If a limit switch fails, a tilting cradle must still stop. Two of these, one for each end of the travel, sit in a gear sector 40 mm thick, made of alloy steel at 30 HRC, at 328 mm from the tilt axis. They run against a fixed mild steel block. Taking the sector's outer face as the datum, the block begins 10 mm out and the side wall it stands on is 74 mm out. Another plate lies against the sector's inner face. The nearest M20 bolt head is centred 50 mm away. With the motor at its peak and the load helping it, the impact point sees about 120 kN. The part should survive that and go on working. We need 80 a year.

A plain round pin meets the block the same way whichever way it is turned, so it needs no feature to locate it. It is 60 mm long: 30 mm in the sector and 30 mm out. That overlaps the block by 20 mm and leaves 10 mm of sector behind the hole.

The force acts 20 mm from the sector's face, which makes 2.4 kN m. In a 45 mm pin that is about 270 MPa. I use 42CrMo4 bar as sold at 30 HRC, so the mild steel block dents first. At 45 mm it still clears the nearest bolt head by about 10 mm.

The pin is turned, chamfered 1 mm at both ends and ground to 45.06 mm. That is 0.06 mm over a 45 mm hole, so it is pressed in and stays there without a screw. But the hole is blind, and a solid pin gives the 48 cm³ of air in it no way out: the air resists the press and goes on pushing at the pin. So the pin has a 5 mm hole drilled right through along its axis, where it costs next to nothing in bending strength.

The model, in build123d:

```python
"""Stop pin."""

import math
from build123d import *

STOP_D = 45
STOP_IN = 30
STOP_OUT = 30
STOP_VENT = 5  # lets the air out of the sector's blind hole as the pin is pressed in


def outline(*points):
    with BuildSketch() as sketch:
        Polygon(*points, align=None)
    return sketch.sketch


def broken(profile, size=0.6):
    """A turned profile of (diameter, z) with every square outside corner chamfered."""
    sense = math.copysign(1, sum(a[0] * b[1] - a[1] * b[0] for a, b in zip(profile, profile[1:] + profile[:1])))
    out = []
    for before, here, after in zip(profile[-1:] + profile[:-1], profile, profile[1:] + profile[:1]):
        a, b = (Vector((q[0] - here[0]) / 2, q[1] - here[1]) for q in (before, after))
        if here[0] and abs(a.dot(b)) < 1e-9 and sense * b.cross(a).Z > 0 and min(a.length, b.length) > 1.5 * size:
            out += [(round(here[0] + 2 * size * v.X / v.length, 3), round(here[1] + size * v.Y / v.length, 3)) for v in (a, b)]
        else:
            out.append(here)
    return out


def half_section(profile):
    """What a turned piece is revolved from; profile: (diameter, z)."""
    return Plane.XZ * outline(*[(d / 2, z) for d, z in profile])


STOP_FIT = STOP_D + 0.06
STOP_PIN = broken([(0, STOP_OUT), (STOP_FIT, STOP_OUT), (STOP_FIT, -STOP_IN), (0, -STOP_IN)], 1)

with BuildPart() as pin:
    revolve(half_section(STOP_PIN), Axis.Z)
    Hole(STOP_VENT / 2)

result = pin.part
```
